A cornice finishes a bookcase at the top. This is its uppermost member along the left end, from the front corner back to the wall.

Datums are the case's outer side face and its top surface, 2370 above the floor.

1. The case is 330 deep. Its end frame and top board are flush at 2370, with a joint between them 12 mm in from the side face.
2. Below it, a hollow moulding with a flat top at 2370 stands 50 mm out from the side.
3. At the front corner it meets a front member of the same profile, which this design sets.
4. The piece has to cover the joint and shade the moulding below it.
5. It gets dusted, and a climber may steady himself on it.
6. Heated room; 40 a year.

A flat cherry board does this job: 18 thick and 100 wide, with the grain along its length, moulded and then mitred.

It reaches 30 mm inward from the side face. That covers the joint at 12 mm and gives a further 18 mm of glue face on the top board. Outward it stands 70 mm, 20 beyond the hollow moulding, which casts the shadow line. The moulding supports it over the first 50 mm, so a hand on the edge loads only a short overhang.

The lower outer edge has a 12 mm radius. This leaves 8 mm of flat underside between the moulding and the curve, so the two shapes read separately.

The mitre runs across the full width: the inner edge is 300 long and the outer one 400. The wall end is cut square.

The model, in FreeCAD:

```python
"""Cap return left.

Y is up, from the case's top surface; Z points outward, from its side face;
X points to the front, from the middle of the case's depth.
"""

import FreeCAD as App
import Part
from FreeCAD import Vector

CASE_D = 330
T = 18  # boards and plywood
CAP_OUT, CAP_R = 70, 12
CAP_IN = 30

length = CASE_D

strip = Part.makeBox(
    length + CAP_OUT, T, CAP_IN + CAP_OUT, Vector(-length / 2, 0, -CAP_IN)
)
lower_outer = [
    e
    for e in strip.Edges
    if all(abs(v.Y) < 1e-6 and abs(v.Z - CAP_OUT) < 1e-6 for v in e.Vertexes)
]
strip = strip.makeFillet(CAP_R, lower_outer)

# 45 degree mitre through (length / 2, 0, 0), cutter oversized on all sides
corners = [
    Vector(length / 2 - 2 * CAP_IN, -T, -2 * CAP_IN),
    Vector(length / 2 + 2 * CAP_OUT, -T, -2 * CAP_IN),
    Vector(length / 2 + 2 * CAP_OUT, -T, 2 * CAP_OUT),
]
cut = Part.Face(Part.makePolygon(corners + corners[:1])).extrude(Vector(0, 3 * T, 0))

result = strip.cut(cut)
Part.show(result)
```
